- Needed: 200,000 a year, four to each flying toy spider, two on each side. One piece should fit all four places.
- Job: a fixed, furred leg with knee, ankle and foot, on which the craft stands. It carries nothing else.
- Datum in mm: x outward along the leg, z up from the floor.
- Root: a 3.4 mm post at x = 11.5, top z = 21.4, with a 1.3 mm pilot hole for a 1.7 x 6 mm tapping screw. A 1.2 mm rib of the same height runs inward from it. The body's notch is 7.9 wide, opens into the next leg's and has its floor at z = 17.
- Next leg's root: its centre line passes as close as 5.9 mm at the post and 4.2 mm at x = 6.9.
- Propellers sweep over the thigh, down to z = 41.
- Load: 5 N upward on the foot at x = 83.

To fit both sides, the leg's outline and root are symmetrical about its own upright plane, and one mould then makes all four. It is injection moulded in ABS and flocked, all but the root, which is masked: 0.5 mm of flock and glue would not go into the 0.1 mm left round the post.

The load is bending, greatest near the body: 5 N x 66 mm = 330 N mm. The root is a half-oval channel 7.6 mm wide and 5 mm deep with 1.6 mm walls. Its section modulus of 13 mm³ gives 25 MPa, against about 40 at yield. Toward the foot the wall falls to 1.0 mm. Twelve ribs, 1.0 mm thick at the rim and slanted 28 degrees by turns, brace the open channel.

The knee tops out near z = 37, about 4 mm under the blades.

A saddle sits over the post and rib and is held by one screw. It is 5.8 mm wide at the post and narrows to 3.9 mm at its tail, because the next root closes in to 4.2 mm there.

CAD program (FreeCAD, mm):

```python
"""Middle leg. It has no motor."""

import math
import FreeCAD as App
import Part
from FreeCAD import Vector

DRAFT = 1
PLAY = 0.1

ROOT_Z, ROOT_W, ROOT_H = 17, 7.6, 5
# A channel, open underneath. Rows along its rim: out from the middle plane, height, slope, width, depth, offset to the side.
MIDDLE = (
    (17.3, ROOT_Z, 44, ROOT_W, ROOT_H, 0),
    (27, 25.8, 39, 8.8, 4.7, 0),
    (37, 31.7, 17, 8.7, 4.3, 0),
    (47.5, 31.9, -20, 7.8, 4.5, 0),
    (58.3, 21.7, -55, 8.1, 4.4, 0),
    (65.4, 11, -54, 7.9, 3.8, 0),
    (72.5, 3.5, -36, 9.6, 3.4, 0),
    (83, 0, 0, 8.2, 3, 0),
    (88.2, 0.7, 15, 6.7, 2.8, 0),
    (93.3, 2.6, 24, 5.8, 2.6, 0),
)
ROOT = MIDDLE[0][0]
LEG_WALL = 1  # in the foot
LEG_WALLS = [(-8, 1.6), (0, 1.6), (20, 1.4), (45, 1.15), (60, LEG_WALL), (110, LEG_WALL)]  # along the rim from the root, and the wall there
LEG_SINK = 1  # the oval section's middle lies this far under the rim, which gives the flanks their draft
RIB_T, RIB_SLANT = 0.9, 28
SHIN_RIBS, THIGH_RIBS = (13, 20, 28, 36.5, 45), (52, 58.5, 65, 72, 79, 86, 93)  # measured along the rim from the toe
TOE = 3.6  # length of the rounded tip
HIP_IN, BULKHEAD_IN = 2, 1.2  # the channel and its hollow end this far inside the leg's first row
NECK_W, NECK_H, NECK_L = 5.6, 5.3, 4  # joins the channel to the saddle
SADDLE_FACE, SADDLE_EYE, SADDLE_TAIL = 1.1, 3.8, 8.4  # from the hip inward
SADDLE_W, SADDLE_TAIL_W, SADDLE_ROOF = 5.8, 3.9, 1.8
BEAM_T, BEAM_Z, BEAM_KNEE = 1.2, 21.4, SADDLE_TAIL + 0.9  # a rib runs from each left post to the right one, and the saddles lie on its top
LEG_CLEAR_D = 1.9
LEG_POST_D = 3.4


def tan(degrees):
    return math.tan(math.radians(degrees))


def flow(marks, values, at):
    """A smooth curve through the values that never overshoots them."""
    rates = [(b - a) / (v - u) for a, b, u, v in zip(values, values[1:], marks, marks[1:])]
    slopes = [rates[0], *(2 * p * q / (p + q) if p * q > 0 else 0 for p, q in zip(rates, rates[1:])), rates[-1]]
    k = min(max(sum(mark <= at for mark in marks) - 1, 0), len(rates) - 1)
    step = marks[k + 1] - marks[k]
    t = (at - marks[k]) / step
    return (1 + 2 * t) * (1 - t) ** 2 * values[k] + t * t * (3 - 2 * t) * values[k + 1] + step * t * (1 - t) * ((1 - t) * slopes[k] - t * slopes[k + 1])


def peg(x, y, z0, z1, d, draft=0.5):
    """A round post or core pin from z0 to its tip at z1, where it is d across."""
    foot = d / 2 + abs(z1 - z0) * tan(draft)
    return Part.makeCone(foot, d / 2, abs(z1 - z0), Vector(x, y, z0), Vector(0, 0, 1 if z1 > z0 else -1))


def outline_at(points, z):
    """A closed polygon at height z."""
    corners = [Vector(x, y, z) for x, y in points]
    return Part.makePolygon(corners + corners[:1])


def block(x, y, z0, z1, length, width, draft):
    """A drafted block from z0 to z1; its sizes hold at z1."""
    grow = abs(z1 - z0) * tan(draft)
    outlines = []
    for z, more in ((z0, grow), (z1, 0)):
        a, b = length / 2 + more, width / 2 + more
        outlines.append(outline_at([(x - a, y - b), (x + a, y - b), (x + a, y + b), (x - a, y + b)], z))
    return Part.makeLoft(outlines, True, True)


def heading(degrees):
    return Vector(math.cos(math.radians(degrees)), 0, math.sin(math.radians(degrees)))


def rim_line():
    """The rim runs through every row at the row's slope."""
    points = [Vector(row[0], 0, row[1]) for row in MIDDLE]
    ways = [heading(row[2]) for row in MIDDLE]
    poles, knots = [points[0]], [0.0]
    for a, b, way_a, way_b in zip(points, points[1:], ways, ways[1:]):
        chord = (b - a).Length
        poles += [a + way_a * (chord / 3), b - way_b * (chord / 3)]
        knots.append(knots[-1] + chord)
    poles.append(points[-1])
    curve = Part.BSplineCurve()
    curve.buildFromPolesMultsKnots(poles, [4] + [2] * (len(points) - 2) + [4], knots, False, 3)
    return curve.toShape()


RIM = rim_line()


def station(along):
    """A point of the rim, so far along it from the root; the way it runs there; and the leg's width and depth."""
    length, chords = RIM.Length, [0]
    for a, b in zip(MIDDLE, MIDDLE[1:]):
        chords.append(chords[-1] + math.dist(a[:2], b[:2]))
    marks = [-10, *(c * length / chords[-1] for c in chords)]
    width, depth, aside = (flow(marks, [row[k] for row in (MIDDLE[0], *MIDDLE)], along) for k in (3, 4, 5))
    on = min(max(along, 0), length)
    parameter = RIM.getParameterByLength(on)
    way = RIM.tangentAt(parameter)
    return RIM.valueAt(parameter) + way * (along - on) + Vector(0, aside, 0), way, width, depth


# Poles of a smooth cubic spline along a half circle of radius 1, in ten equal steps
ARCH_STEP = math.pi / 10
ARCH_OUT = 3 / (2 + math.cos(ARCH_STEP))
ARCH = [
    (1, 0), (1, ARCH_STEP / 3),
    *((ARCH_OUT * math.cos(k * ARCH_STEP), ARCH_OUT * math.sin(k * ARCH_STEP)) for k in range(1, 10)),
    (-1, ARCH_STEP / 3), (-1, 0),
]


def channel(distances, walls, sizes):
    """The leg's solid through half ovals square to its rim, each set in by its wall."""
    sections = []
    for along, wall, size in zip(distances, walls, sizes):
        at, way, width, depth = station(along)
        up, across = Vector(-way.z, 0, way.x), Vector(0, 1, 0)
        high = depth + LEG_SINK
        wide = width / 2 / math.sqrt(1 - (LEG_SINK / high) ** 2)
        high, wide = (high - wall) * size, (wide - wall) * size
        poles = [at + across * (wide * x) + up * (high * y - LEG_SINK) for x, y in ARCH]
        arch = Part.BSplineCurve()
        arch.buildFromPolesMultsKnots(poles, [4] + [1] * 9 + [4], [float(k) for k in range(11)], False, 3)
        sections.append(Part.Wire([arch.toShape(), Part.LineSegment(poles[-1], poles[0]).toShape()]))
    return Part.makeLoft(sections, True, False, False, 8)


def limb(hollow=False):
    """A whole leg from its hip to its rounded toe, or the hollow in it."""
    wall = LEG_WALL if hollow else 0
    end = RIM.Length - TOE
    run = [end - back for back in (4.2, 2.4, 1, 0)]
    steps = round((run[0] + 6) / 2.6)
    turns = [math.radians(a) for a in (13, 26, 39, 52, 64, 76)]
    distances = [-6 - wall + (run[0] + 6 + wall) * k / steps for k in range(steps)] + run
    sizes = [1] * len(distances) + [math.cos(t) for t in turns]
    distances += [end + (TOE - wall) * math.sin(t) for t in turns]
    whole = channel(distances, [flow(*zip(*LEG_WALLS), along) if hollow else 0 for along in distances], sizes)
    # all that lies outward of the drafted end
    start, reach = ROOT - (BULKHEAD_IN if hollow else HIP_IN), 40
    corners = [
        Vector(start - reach * tan(DRAFT), -20, ROOT_Z - reach),
        Vector(120, -20, ROOT_Z - reach),
        Vector(120, -20, ROOT_Z + reach),
        Vector(start + reach * tan(DRAFT), -20, ROOT_Z + reach),
    ]
    outward = Part.Face(Part.makePolygon(corners + corners[:1])).extrude(Vector(0, 40, 0))
    return whole.common(outward)


def leg_underside(wide=14):
    """All that lies under the leg's rim and saddle."""
    toe = RIM.valueAt(RIM.LastParameter)
    past = toe + RIM.tangentAt(RIM.LastParameter) * 14
    corners = [toe, past, Vector(past.x, 0, -12), Vector(-4, 0, -12), Vector(-4, 0, ROOT_Z), RIM.valueAt(RIM.FirstParameter)]
    outline = Part.Wire([RIM, *(Part.LineSegment(a, b).toShape() for a, b in zip(corners, corners[1:]))])
    return Part.Face(outline).translated(Vector(0, -wide, 0)).extrude(Vector(0, 2 * wide, 0))


HIP = Vector(ROOT - HIP_IN, 0, 0)  # where the leg's channel ends and its saddle begins


def saddle_outline(z, inset):
    slant = math.atan2((SADDLE_W - SADDLE_TAIL_W) / 2, SADDLE_TAIL - SADDLE_EYE)
    half = [
        (-SADDLE_FACE - inset, SADDLE_W / 2 - inset),
        (-SADDLE_EYE + inset * math.tan(slant / 2), SADDLE_W / 2 - inset),
        (-SADDLE_TAIL + inset, SADDLE_TAIL_W / 2 - inset * (1 - math.sin(slant)) / math.cos(slant)),
    ]
    return outline_at(half + [(x, -y) for x, y in half[::-1]], z)


def saddle():
    """The leg's root: an oval neck, and behind it a block that narrows between its neighbours."""
    middle = Vector(-SADDLE_FACE - 0.5, 0, ROOT_Z - 0.5)
    oval = Part.Ellipse(middle - Vector(0, 0, NECK_H + 0.5), middle + Vector(0, NECK_W / 2, 0), middle)
    neck = Part.Face(Part.Wire([oval.toShape()])).extrude(Vector(NECK_L, 0, 0))
    bottom, top = ROOT_Z - 0.5, BEAM_Z + SADDLE_ROOF
    body = Part.makeLoft([saddle_outline(bottom, 0), saddle_outline(top, (top - bottom) * tan(0.6))], True, True)
    hole = peg(-SADDLE_EYE, 0, BEAM_Z + SADDLE_ROOF + 1, BEAM_Z - 1, LEG_CLEAR_D)
    return neck.fuse(body).cut(hole).translated(HIP)


def saddle_room():
    """The socket for the post and the slot for its rib: they place the leg, and keep it there until it is screwed."""
    socket = peg(-SADDLE_EYE, 0, ROOT_Z - 1, BEAM_Z, LEG_POST_D + 2 * PLAY)
    slot = block(-(SADDLE_EYE + BEAM_KNEE) / 2, 0, ROOT_Z - 1, BEAM_Z, BEAM_KNEE - SADDLE_EYE, BEAM_T + 2 * PLAY, 0.5)
    return socket.fuse(slot).removeSplitter().translated(HIP)


def leg_ribs():
    """Slanting ribs brace the channel."""
    ribs = []
    for k, back in enumerate(SHIN_RIBS + THIGH_RIBS):
        at = station(RIM.Length - back)[0]
        rib = block(0, 0, at.z + 12, at.z - 6, RIB_T, 13, 0.6)
        rib.rotate(Vector(0, 0, 0), Vector(0, 0, 1), RIB_SLANT * (-1) ** k)
        rib.translate(Vector(at.x, at.y, 0))
        ribs.append(rib)
    return ribs


def leg_hollow():
    return limb(hollow=True).cut(leg_ribs())


part = limb().fuse(saddle())
part = part.cut(leg_underside())
part = part.cut([leg_hollow(), saddle_room()])

result = part
Part.show(result)
```
